- Closes the cab of a model long-distance truck and carries its air deflector.
- Datum: nose, centreline, top of the cab's rim; x left, y aft, z up, mm.
- Cab rim: 91 wide to y 84, 95 from y 86. Its back wall ends at y 104 and its side fairings at y 119.
- Cab lugs, 2.5 thick under z 0, with 2.4 holes for 2 x 8 screws from below: (±30, 99.4) and (±39.2, 64).
- Window frame: takes the place of the cab's rim ahead of y 56, its top at z 0, 89.8 wide and starting at y 0.6. It has pegs 2.7 across and 4 high at (±39.5, 13). Their spacing scatters by up to 0.4.
- Deflector: rests at z 25 over x ±34, y 36 to 101. It has screw pilots at (±18, 96), and at (±18, 91) a 3 mm hole on the left and a slot on the right, 3.5 deep.
- The laden truck may be lifted by it: 10 N.
- Indoors, up to 35 °C; 150 a year.

This is a thin shell with a visible curved front, so it is filament printed in PLA, standing on its seam in fine layers. The ceiling needs supports, which leave their marks inside.

Walls and ceiling are 1.6 mm. The brow has a 22 mm radius and the front corners 9 mm. The top is flat from y 22 on, so the deflector finds a level seat. The sides step out with the cab's rim and run on past the back wall as fairings 2 mm thick.

Four solid blocks, 8.5 mm high, take the screws from the cab's lugs; each screw bites 5.5 mm and carries 2.5 N on average when the truck is lifted. The left window peg stands in a 3 mm hole and the right one in a slot 0.8 mm longer, to absorb the scatter. Two pegs on top place the deflector, and two holes beside them let its screws in from inside. Four recesses, 1 mm deep, mark the roof lamps.

CAD program (CadQuery, mm):

```python
"""Roof. Here z starts at the ground: the top of the cab's rim, z 0 in the brief, is at z 113.5."""

import cadquery as cq

SIDES = (1, -1)
RUN = 0.3
LEAD = 0.4
PILOT = 1.6
CLEAR = 2.4
PEG = 3
PILOT_DEPTH = 7
FLOAT = 0.8
WALL = 1.6
HALF, SKIRT_HALF = 45.5, 47.5
SEAM = 113.5
ROOF_TOP = 138.5
CORNER = 9
SIDE_WALL = 2
STEP_Y, CAB_BACK, FAIRING_END = 84, 104, 119
ROOF_SCREWS = [(30, 99.4), (39.2, 64)]
ROOF_PEG = (39.5, 13)
BROW, ROOF_FRONT, WING_TOP, WING_R = 22, 0.4, 105, 11.5
ROOF_LAMPS = [[(6.3, 0), (15.3, 0), (15.9, 3.6), (9.1, 3.6), (6.3, 0.8)], [(26.8, 0), (36, 0), (36, 3.6), (29.5, 3.6), (26.8, 0.8)]]
ROOF_LAMP_Z, ROOF_LAMP_DEPTH = 120, 1
DEFLECTOR_SCREW = (18, 96)
DEFLECTOR_PEG = (18, 91)


def block(x0, x1, y0, y1, z0, z1):
    return (
        cq.Workplane(origin=((x0 + x1) / 2, (y0 + y1) / 2, (z0 + z1) / 2))
        .box(abs(x1 - x0), abs(y1 - y0), abs(z1 - z0))
    )


def peg(at, d, length):
    """A pin with a lead-in at its tip."""
    return cq.Workplane(origin=at).circle(d / 2).extrude(length).edges(">Z").chamfer(LEAD)


def hole(at, d, depth, lead):
    """A round hole going up, with a lead-in at its mouth."""
    r = d / 2
    return (
        cq.Workplane("XZ", origin=at)
        .polyline([(0, 0), (r + lead, 0), (r, lead), (r, depth), (0, depth)])
        .close()
        .revolve(360, (0, 0, 0), (0, 1, 0))
    )


def slot(at, d, depth, lead, longer=FLOAT):
    """Seat for the second of two pegs: it is longer along the line between them, and only keeps the piece from turning."""
    mouth = (
        cq.Workplane(origin=at)
        .slot2D(d + 2 * lead + longer, d + 2 * lead)
        .workplane(offset=lead)
        .slot2D(d + longer, d)
        .loft()
    )
    return cq.Workplane(origin=at).slot2D(d + longer, d).extrude(depth).union(mouth)


def peg_seat(at, depth):
    """Of a pair of pegs across the truck, the left one stands in a round hole and the right one in a slot."""
    if at[0] > 0:
        return hole(at, PEG, depth, 0.3)
    return slot(at, PEG, depth, 0.3)


def outline(points):
    """A closed outline."""
    return cq.Sketch().polygon([*points, points[0]])


def arch(half, top, radius):
    """A front view standing on the seam, with its top corners rounded."""
    return outline([(half, SEAM), (half, top), (-half, top), (-half, SEAM)]).vertices(">Y").fillet(radius).reset()


def along_x(sketch, x0, x1):
    """Extrudes a side view, drawn in (y, z)."""
    return cq.Workplane("YZ", origin=(x0, 0, 0)).placeSketch(sketch).extrude(x1 - x0)


def along_y(sketch, y0, y1):
    """Extrudes a front view, drawn in (x, z)."""
    return cq.Workplane("XZ", origin=(0, y0, 0)).placeSketch(sketch).extrude(y0 - y1)


def roof_body(inset, back):
    """The roof as a lump, or the room in it: a brow rounded all round that steps out to the fairings."""
    def section(half, radius):
        return arch(half - inset, ROOF_TOP - inset, radius - inset)

    step = STEP_Y + inset / 2
    front, top = ROOF_FRONT + inset, ROOF_TOP - inset
    side = (
        outline([(front, SEAM), (step, SEAM), (step, top), (front, top)])
        .vertices("<X and >Y")
        .fillet(BROW - inset)
        .reset()
    )
    brow = (
        along_x(side, inset - HALF, HALF - inset)
        .faces("<X or >X")
        .edges("not(<Z or >Y)")
        .fillet(CORNER - inset)
    )
    flare = (
        cq.Workplane("XZ", origin=(0, step, 0))
        .placeSketch(
            section(HALF, CORNER),
            section(SKIRT_HALF, WING_R).moved(cq.Location((0, 0, -2))),
        )
        .loft()
    )
    return brow.union(flare).union(along_y(section(SKIRT_HALF, WING_R), step + 2, back))


fairing = SKIRT_HALF - SIDE_WALL
roof = (
    roof_body(0, FAIRING_END)
    .cut(roof_body(WALL, CAB_BACK - WALL))
    .cut(along_y(arch(fairing, ROOF_TOP - WALL, WING_R - SIDE_WALL), CAB_BACK, FAIRING_END))
    .cut(along_x(
        outline([(FAIRING_END, SEAM), (FAIRING_END + 1, SEAM), (FAIRING_END + 1, ROOF_TOP + 1), (WING_TOP, ROOF_TOP + 1), (WING_TOP, ROOF_TOP), (WING_TOP + 3, ROOF_TOP - 8)]),
        -SKIRT_HALF, SKIRT_HALF,
    ))
)

# four lamp recesses, on a thicker band
roof = roof.union(along_x(
    outline([(ROOF_FRONT + y, ROOF_LAMP_Z + z) for y, z in ((1, -3.5), (3, -1), (3.8, 6), (1.8, 3))]),
    -36.8, 36.8,
))
lamp_floor = roof_body(ROOF_LAMP_DEPTH, CAB_BACK)
for s in SIDES:
    for lamp in ROOF_LAMPS:
        lens = outline([(s * x, ROOF_LAMP_Z + z) for x, z in lamp]).vertices().fillet(0.4).reset()
        roof = roof.cut(along_y(lens, 0, CORNER).cut(lamp_floor))

for s in SIDES:
    # a hole and a slot for the window frame's pegs, and bosses for the cab's screws
    x, y = ROOF_PEG
    roof = roof.union(block(s * (x - 3 - FLOAT / 2), s * (HALF - 1), y - 3, y + 3, SEAM, SEAM + 6))
    roof = roof.cut(peg_seat((s * x, y, SEAM), 4.6))
    for x, y in ROOF_SCREWS:
        roof = roof.union(block(s * (x - 3), s * (x + 5), y - 3, y + 3.6, SEAM, SEAM + 8.5))
        roof = roof.cut(hole((s * x, y, SEAM), PILOT, PILOT_DEPTH, 0.3))
    x, y = DEFLECTOR_SCREW
    roof = roof.cut(cq.Workplane(origin=(s * x, y, ROOF_TOP)).circle(CLEAR / 2).extrude(-WALL))
    x, y = DEFLECTOR_PEG
    roof = roof.union(peg((s * x, y, ROOF_TOP), PEG - RUN, 3))

result = roof
```
